- Job: hold the loop end of one zither string at the end of a maple block.
- The string pulls with up to 178 N, at right angles to the pin and along the block's face. The pull is steady, for years.
- String wire is 0.4 to 0.55 mm thick. Its loop opens to just over 4 mm and must not slip off.
- The block is 40 mm deep behind its face. The next pins are 10 mm away.
- A cover leaves 8 mm free in front of the face.
- The pin must stay put without glue, and a bare hand may touch it when strings are changed.
- Indoors, up to 70 % humidity.
- 23 in each instrument, 3,000 instruments: 69,000 a year.

At 69,000 a year the pin is cold-headed from wire, which forms the head without cutting. The steel is 23MnB4, hardened to 32 HRC and nickel-plated against rust.

The worst case is a loop that has slid out against the head. With 3 mm of shank exposed, the bending moment at the wood is 178 x 2.8 = 498 N·mm. A 2.5 mm shank sees 325 MPa there; a 2 mm one would see 634. The wood yields a little, so the peak lies deeper and is estimated at up to 520 MPa, to be tested. Hardening gives the margin.

The shank goes 22 mm into the block. It is driven into a 2.3 mm hole and held by interference.

The head is 4 mm across, so the opened loop just passes over it and is trapped once pulled tight. It is 1.2 mm thick, and the pin stands 4.2 mm out in all, well inside the cover. Both ends are chamfered 0.4 mm, for driving and for fingers.

The model, in FreeCAD:

```python
"""Hitch pin."""

import FreeCAD as App
import Part
from FreeCAD import Vector

HITCH_D, HITCH_L, HITCH_SUNK, HITCH_HEAD_D, HITCH_HEAD_H = 2.5, 25, 22, 4, 1.2
TIP = 0.4

seat = HITCH_L - HITCH_SUNK
head = Part.makeCylinder(HITCH_HEAD_D / 2, HITCH_HEAD_H, Vector(0, 0, seat))
pin = Part.makeCylinder(HITCH_D / 2, HITCH_L, Vector(0, 0, -HITCH_SUNK)).fuse(head)
ends = [
    e
    for e in pin.Edges
    if e.BoundBox.ZMax < -HITCH_SUNK + 0.01
    or e.BoundBox.ZMin > seat + HITCH_HEAD_H - 0.01
]
pin = pin.makeChamfer(TIP, ends)

result = pin
Part.show(result)
```
